Minus connection for an LR44 button cell in a small vibrating toy. Take the cell's axis and the top of its cap as the datum, in mm.

The cap is 8.8 across, and the cell is loaded from below. The contact is fixed to two plastic piers, 1.3 above the cap, by two 1.4 studs. These stand 7.2 in front of the axis, 2.8 to each side of the centre line, and their ends are melted to heads 2.6 across. From there a slot 4.0 wide runs back over the cell and ends 3.8 behind the axis.

Press on the cap with 1 to 2 N, and follow the cell for at least 1 mm, so that 183 shakes a second do not break the circuit. With the battery door off, the same force has to push the cell out against 0.4 N of friction. The current is 120 mA at most. One 0.6 wire is soldered on before fitting. Build rate: 1,000,000 a year.

The force has to last over more than 1 mm of movement, which calls for a long, thin leaf. I stamp it from hard spring steel strip, 0.15 mm thick and nickel-plated for the contact and the solder. The leaf is 3 mm wide, which leaves 0.5 mm on each side in the slot, and its straight part is 7 mm long.

Over about 8 mm from the held foot its stiffness is 206,000 × 3 × 0.15³ / (4 × 8³) = 1.0 N/mm. It is bent 11° further when free, so the cell deflects it by about 1.4 mm and feels 1.4 N. That is well over the 0.4 N of friction.

The heel slopes the leaf down 10.5° to reach the cap, and a rounded nose touches it 1.5 mm behind the axis, with the tip turned up so that it cannot dig in. The foot has two 1.5 mm holes for the studs and a tail on one side with a 0.8 mm solder eye, clear of the melted heads.

The part in FreeCAD (millimetres):

```python
"""Cell contact. Minus: it presses the cell onto the door, and pushes it out when the door is off.

The origin is under the foot, where the heel's bend starts: 5.6 in front of the cell's axis and 1.3 above its cap. The leaf runs back along -Y.
It is drawn as it sits on the cell. The heel is made with "free" degrees more bend, 21.5 in all.
"""

import math

import FreeCAD as App
import Part
from FreeCAD import Vector

CAP_LEAF = dict(strip=0.15, width=3.0, heel=10.5, free=11, length=7.0, nose=45, tip=0.8, stud=2.8, tail=1)
STRIP_R, FOOT_WIDTH, FOOT_NECK, STUD_HOLE, EYE_D, EYE_FROM_STUD, EYE_LAND = 0.6, 2.6, 0.3, 1.5, 0.8, 2.8, 0.9
STUD_FROM_BEND = FOOT_NECK + FOOT_WIDTH / 2
STUD_HEAD_D = 2.6


def foot_ends(leaf):
    """Along a contact's foot: its short end, its solder eye and the end of its tail."""
    eye = leaf["stud"] + EYE_FROM_STUD
    return [leaf["tail"] * x for x in (-leaf["stud"] - STUD_HEAD_D / 2, eye, eye + EYE_LAND)]


def along(angle):
    """The way the strip runs, bent down by angle."""
    a = math.radians(angle)
    return Vector(0, -math.cos(a), -math.sin(a))


def up(angle):
    """Square to the strip, towards its upper face."""
    a = math.radians(angle)
    return Vector(0, -math.sin(a), math.cos(a))


def strip_side(leaf, offset):
    """One face of the strip in profile, offset up from its middle: its edges, its start and its end."""
    radius = STRIP_R + leaf["strip"] / 2
    bend, end_bend = leaf["heel"], leaf["heel"] - leaf["nose"]
    heel_centre = Vector(0, 0, -STRIP_R)
    nose_centre = heel_centre + up(bend) * (2 * radius) + along(bend) * leaf["length"]

    start = Vector(0, FOOT_NECK + 0.3, leaf["strip"] / 2 + offset)
    heel = [heel_centre + up(a) * (radius + offset) for a in (0, bend / 2, bend)]
    nose = [nose_centre - up(a) * (radius - offset) for a in (bend, (bend + end_bend) / 2, end_bend)]
    end = nose[2] + along(end_bend) * leaf["tip"]
    edges = [
        Part.LineSegment(start, heel[0]).toShape(),
        Part.Arc(*heel).toShape(),
        Part.LineSegment(heel[2], nose[0]).toShape(),
        Part.Arc(*nose).toShape(),
        Part.LineSegment(nose[2], end).toShape(),
    ]
    return edges, start, end


leaf = CAP_LEAF

strip, (short, eye, tail) = leaf["strip"], foot_ends(leaf)

upper, upper_start, upper_end = strip_side(leaf, strip / 2)
lower, lower_start, lower_end = strip_side(leaf, -strip / 2)
tip_end = Part.LineSegment(upper_end, lower_end).toShape()
neck_end = Part.LineSegment(lower_start, upper_start).toShape()
profile = Part.Face(Part.Wire(upper + [tip_end] + lower[::-1] + [neck_end]))
profile.translate(Vector(-leaf["width"] / 2, 0, 0))
blade = profile.extrude(Vector(leaf["width"], 0, 0))

foot = Part.makeBox(abs(tail - short), FOOT_WIDTH, strip, Vector(min(short, tail), FOOT_NECK, 0))
holes = [
    Part.makeCylinder(STUD_HOLE / 2, strip + 2, Vector(side * leaf["stud"], STUD_FROM_BEND, -1))
    for side in (-1, 1)
]
holes.append(Part.makeCylinder(EYE_D / 2, strip + 2, Vector(eye, STUD_FROM_BEND, -1)))
for hole in holes:
    foot = foot.cut(hole)

result = blade.fuse(foot).removeSplitter()
Part.show(result)
```
